Design the turning shoulder of a small robot arm. Datum: the vertical turning axis at table level, x forward.

A fixed servo drives it through two 19.2 mm discs on the axis, facing down at z = 28 and up at z = 65. Each has four M3 holes on a 14 mm circle; only the upper one drives. Between z = 37 and 59 keep 21 mm clear round the axis. Stay above z = 20. Behind the axis, keep within 11 mm below the servo, for its leads, and 12.5 above it.

It carries a second servo case, 24.7 mm in x and 32 across, with 1.5 mm ridges on both sides. That servo's axis lies across at x = 30.5, z = 119, its tail down at z = 84. The next link swings within 16 mm of that axis. M2 screws enter the case's sides at x = 40.75, z = 90 (−y side) and 86.2 (+y). A separate collar will close the seat from behind.

Each servo gives up to 2.9 N m. Indoors, 1,000 a year.

Two discs 37 mm apart call for a yoke: one arm under the lower disc, one over the upper, joined by a column in front. A tipping moment of 2.9 N m then loads each arm with 2.9 / 0.037 = 78 N.

The lower arm is 7.5 mm thick. The upper, which takes the drive, is 9 mm and rises to 13 over its disc. Rims centre the discs, and each screw clamps 3 mm of plastic. The lower arm ends 10 mm behind the axis with a bevel, clear of the leads.

The column's back is round and stays about 24.7 mm from the axis, outside the keep-out. On top, an open trough holds the second servo's tail over 18.5 mm, with a front wall about 4.6 mm thick.

It is printed in PLA on its flat front, so that the disc faces and the trough's walls stand upright.

CAD program (build123d, mm):

```python
"""Shoulder bracket."""

from math import cos, radians, sin, tan
from build123d import *

SHOULDER_AHEAD, SHOULDER_HIGH = 30.5, 119
SERVO_NOSE, SERVO_TAIL, SERVO_HALF, SERVO_FACE = 10.2, 35, 12.35, 16
RIDGE_HALF = 6.5
RIDGE_TOP = 17.5
MOUNT_ACROSS = 10.25
MOUNT_FRONT = 29
MOUNT_REAR = 32.8
HORN_D = 19.2
HORN_FACE = 18.5
HORN_CIRCLE = 14
HORN_HOLES = [(HORN_CIRCLE / 2 * cos(radians(a)), HORN_CIRCLE / 2 * sin(radians(a))) for a in (45, 135, 225, 315)]
PUSH = 0.1
PLAY = 0.15
GROOVE_PLAY = 0.3
LEAD_IN = 0.6
COLUMN_FLAT = 0.8
POCKET_HALF, POCKET_FACE, GROOVE_HALF, GROOVE_TOP = SERVO_HALF + PLAY, SERVO_FACE + PUSH, RIDGE_HALF + GROOVE_PLAY, RIDGE_TOP + GROOVE_PLAY
M3_CLEAR, M3_HEAD, M3_GRIP, KEY_HOLE = 3.2, 6, 3, 3.4
M2_CLEAR, M2_HEAD, M2_GRIP = 2.2, 4.2, 2
UPRIGHT_PIN_HOLE = 2.5  # small holes that stand upright on the printer, whose printed walls stiffen the infill round them
THROUGH = 80
RIM_BORE, RIM_R, RIM_HIGH = HORN_D / 2 + PUSH, 11.8, 1.5
RIM = [(RIM_BORE, -2), (RIM_BORE, RIM_HIGH - 0.4), (RIM_BORE + 0.4, RIM_HIGH), (RIM_R - 0.8, RIM_HIGH), (RIM_R, RIM_HIGH - 0.8), (RIM_R, -2)]
YOKE_RIM_ARC = 120
SERVO_1_HIGH = 46.5
COLUMN_FRONT, COLUMN_NEAR, COLUMN_FAR, COLUMN_CORNER, COLUMN_CHIN = 47.5, -21.7, 24.3, 4.5, 13.5
COLUMN_ROUND, COLUMN_BACK_ROUND, COLUMN_ANGLE = 7, 13, 56
YOKE_R, YOKE_LOW, YOKE_TOP, YOKE_ANGLE, YOKE_NECK, YOKE_EDGE = 12, 20.5, 74, 30, 12, 2.5
YOKE_TAIL, YOKE_BEVEL, YOKE_PAD_HIGH, YOKE_PAD_OUT = -10, 4.5, 5, 5.5
HUMP = [(-14, 68), (-2, 78, 6), (8, 78, 8), (14.5, YOKE_TOP, 4)]
HAUNCH, HAUNCH_DEEP = (10.5, 21.5), 3
SCALLOP = [(-14, 1.7), (-1.7, 1.7, 3.2), (-1, 13), (-14, 13)]
COLUMN_BORE, COLUMN_BORE_AT, COLUMN_BORE_LOW = 12, 36.5, 38  # a core under servo 2
COLUMN_PINS, COLUMN_PIN_DEEP = [(y, z) for y in (-12, 14.5) for z in (40.5, 66)], 6
COLLAR_FROM = -44
COLLAR_TO = -16.5
COLLAR_WALL = 3
SEAT_1 = Plane.XY.offset(SERVO_1_HIGH)
SEAT_2 = Plane((SHOULDER_AHEAD, 0, SHOULDER_HIGH), (0, 0, 1), (0, -1, 0))
TAIL_SCREWS = [(face, -back, way * MOUNT_ACROSS) for face, back in ((1, MOUNT_FRONT), (-1, MOUNT_REAR)) for way in (1, -1)]
FLOOR_SCREWS = [s for s in TAIL_SCREWS if s[2] < 0]
CUT = Mode.SUBTRACT


def outline(plane, corners):
    """A closed outline; a corner with a third number is rounded to that radius."""
    with BuildSketch(plane) as sketch:
        Polygon(*[c[:2] for c in corners], align=None)
        for x, y, radius in [c for c in corners if len(c) == 3]:
            fillet(sketch.vertices().sort_by_distance((x, y, 0))[0], radius)
    return sketch.sketch


def oblong(plane, xs, ys):
    return outline(plane, [(xs[0], ys[0]), (xs[1], ys[0]), (xs[1], ys[1]), (xs[0], ys[1])])


def rounds(plane, places, d, point=None):
    """Circles, or teardrops pointed at that angle for holes that lie on the printer."""
    with BuildSketch(plane) as sketch:
        with Locations(*places):
            Circle(d / 2)
            if point is not None:
                Rectangle(d / 2, d / 2, rotation=point - 45, align=Align.MIN)
    return sketch.sketch


def column_plan(plane, angle, back_round=None):
    """The shoulder's column from above: a front with two round corners, and flanks that run back from them at that angle until they meet."""
    past = COLUMN_ROUND / tan(radians(45 - angle / 2)) - COLUMN_ROUND
    front, near, far = COLUMN_FRONT + COLUMN_FLAT, COLUMN_NEAR - past, COLUMN_FAR + past
    back = (front - (far - near) / 2 / tan(radians(angle)), (near + far) / 2)
    return outline(plane, [(front, near, COLUMN_ROUND), (front, far, COLUMN_ROUND), (*back, back_round) if back_round else back])


def cut_servo_pocket(seat, mouth, start=-SERVO_TAIL, end=SERVO_NOSE):
    """The room for a case, with grooves for its ridges and a lead-in where it opens at x = mouth."""
    extrude(oblong(seat, (start, end), (-POCKET_HALF, POCKET_HALF)), POCKET_FACE, both=True, mode=CUT)
    extrude(oblong(seat, (start, end), (-GROOVE_HALF, GROOVE_HALF)), GROOVE_TOP, both=True, mode=CUT)
    out = 1 if mouth > -SERVO_TAIL else -1
    loft([oblong(Plane(seat.origin + seat.x_dir * x, seat.y_dir, seat.x_dir), (-POCKET_HALF - more, POCKET_HALF + more), (-POCKET_FACE - more, POCKET_FACE + more))
          for x, more in ((mouth - out * LEAD_IN, 0), (mouth, LEAD_IN))], ruled=True, mode=CUT)


def cut_open_seat(seat):
    """The room for a case that lies in line with its link: the walls end beside the ridges, and a collar presses it onto the floor."""
    cut_servo_pocket(seat, COLLAR_TO)
    extrude(oblong(seat, (-SERVO_TAIL, COLLAR_TO - LEAD_IN), (-POCKET_HALF, -SERVO_HALF)), POCKET_FACE, both=True)
    extrude(oblong(seat, (COLLAR_FROM, 0), (GROOVE_HALF, SERVO_HALF + COLLAR_WALL)), THROUGH, both=True, mode=CUT)


def cut_case_screws(seat, screws, point=None):
    """Counterbored holes for the M2 screws that hold a case."""
    for face in {s[0] for s in screws}:
        places = [s[1:] for s in screws if s[0] == face]
        extrude(rounds(seat.offset(face * SERVO_FACE), places, M2_CLEAR), face * M2_GRIP, mode=CUT)
        extrude(rounds(seat.offset(face * (SERVO_FACE + M2_GRIP)), places, M2_HEAD, point), face * THROUGH, mode=CUT)


def cut_horn_screws(fork, deep, point=None, faces=(1, -1)):
    """Counterbored M3 holes on the horn's circle, and a sight hole over its centre screw, too small to let that screw out."""
    extrude(rounds(fork.offset(HORN_FACE), [(0, 0)], KEY_HOLE, point), deep, mode=CUT)
    for face in faces:
        extrude(rounds(fork.offset(face * HORN_FACE), HORN_HOLES, M3_CLEAR), face * M3_GRIP, mode=CUT)
        extrude(rounds(fork.offset(face * (HORN_FACE + M3_GRIP)), HORN_HOLES, M3_HEAD, point), face * (deep - M3_GRIP), mode=CUT)


def add_horn_rims(fork, arc, faces=(1, -1)):
    """A rim for each horn: the link slides on until the horns stop in them, centred under its screw holes."""
    axis = Axis(fork.origin, fork.z_dir)
    start = fork.x_dir.rotate(axis, -arc / 2)
    for face in faces:
        revolve(outline(Plane(fork.origin, start, start.cross(fork.z_dir)), [(r, face * (HORN_FACE - high)) for r, high in RIM]), axis, arc)


low_horn, top_horn, split = SERVO_1_HIGH - HORN_FACE, SERVO_1_HIGH + HORN_FACE, SHOULDER_AHEAD - GROOVE_HALF
front = [(COLUMN_FRONT, COLUMN_NEAR, COLUMN_CORNER), (COLUMN_FRONT, COLUMN_FAR, COLUMN_CORNER)]
proud = COLUMN_FRONT + COLUMN_FLAT
pad, corners = low_horn + YOKE_PAD_HIGH, proud - COLUMN_ROUND
gap = [(-YOKE_R - 1, low_horn - 2 * LEAD_IN), (YOKE_TAIL + 1, low_horn), (SHOULDER_AHEAD, low_horn), (SHOULDER_AHEAD, pad), (corners, pad), (corners, top_horn - HAUNCH_DEEP),
       (HAUNCH[1], top_horn - HAUNCH_DEEP, 10), (HAUNCH[0], top_horn, 10), (-YOKE_R + 1, top_horn), (-YOKE_R - 1, top_horn + 2 * LEAD_IN)]
with BuildPart() as room:
    # Between the arms, less the round-backed column and the pad that it stands on
    extrude(outline(Plane.XZ, gap), THROUGH, both=True)
    extrude(column_plan(Plane.XY, COLUMN_ANGLE, COLUMN_BACK_ROUND), YOKE_TOP, mode=CUT)
    extrude(column_plan(Plane((-YOKE_PAD_OUT, 0, 0)), COLUMN_ANGLE, COLUMN_BACK_ROUND), pad, mode=CUT)
with BuildPart() as bracket:
    # Yoke round servo 1: two necked arms, a hump over the upper horn and a chin under the column
    with BuildSketch() as plan:
        Circle(YOKE_R)
        add(column_plan(Plane.XY, YOKE_ANGLE))
        fillet(plan.vertices().filter_by_position(Axis.X, 1, YOKE_R - 0.5), YOKE_NECK)
    extrude(amount=SHOULDER_HIGH)
    side = [*HUMP, (split + 2, YOKE_TOP, 3), (split + 2, YOKE_TOP + 10), (proud, YOKE_TOP + 10), (proud, YOKE_LOW + COLUMN_CHIN),
            (proud - COLUMN_CHIN, YOKE_LOW), (HUMP[0][0], YOKE_LOW)]
    extrude(outline(Plane.XZ, side), THROUGH, both=True, mode=Mode.INTERSECT)
    fillet(bracket.faces().filter_by(Axis.Z).sort_by_distance((0, 0, HUMP[1][1]))[0].edges().filter_by(lambda e: abs(e.center().Y) > 5), YOKE_EDGE)
    fillet([e for f in bracket.faces() if f.normal_at().Z < -0.5 for e in f.edges()], YOKE_EDGE)
    add(room.part, mode=CUT)
    extrude(oblong(Plane.XZ, (COLUMN_FRONT, THROUGH), (0, SHOULDER_HIGH)), THROUGH, both=True, mode=CUT)  # the flat that it is printed on
    tail = [(-YOKE_R, YOKE_LOW), (YOKE_TAIL + YOKE_BEVEL, YOKE_LOW), (YOKE_TAIL, YOKE_LOW + YOKE_BEVEL), (YOKE_TAIL, low_horn), (-YOKE_R, low_horn)]
    extrude(outline(Plane.XZ, tail), THROUGH, both=True, mode=CUT)
    for way in (1, -1):  # the two rear screws lie open beside a ridge
        extrude(outline(Plane.XY.offset(top_horn + M3_GRIP), [(c[0], way * c[1], *c[2:]) for c in SCALLOP]), THROUGH, dir=(0, 0, 1), mode=CUT)
    add_horn_rims(SEAT_1, YOKE_RIM_ARC)
    cut_horn_screws(SEAT_1, HUMP[1][1] - top_horn, 180)
    extrude(rounds(Plane.YZ.offset(COLUMN_FRONT), COLUMN_PINS, UPRIGHT_PIN_HOLE), -COLUMN_PIN_DEEP, mode=CUT)
    # Upright seat of servo 2, which the collar closes
    extrude(outline(Plane.XY.offset(YOKE_TOP), [(split, COLUMN_NEAR), *front, (split, COLUMN_FAR)]), SHOULDER_HIGH + COLLAR_TO - YOKE_TOP)
    chamfer(bracket.edges().group_by(Axis.Z)[-1], LEAD_IN)
    cut_open_seat(SEAT_2)
    cut_case_screws(SEAT_2, FLOOR_SCREWS, 90)
    extrude(rounds(Plane.XY.offset(COLUMN_BORE_LOW), [(COLUMN_BORE_AT, (COLUMN_NEAR + COLUMN_FAR) / 2)], COLUMN_BORE, 180), THROUGH, mode=CUT)

result = bracket.part
```
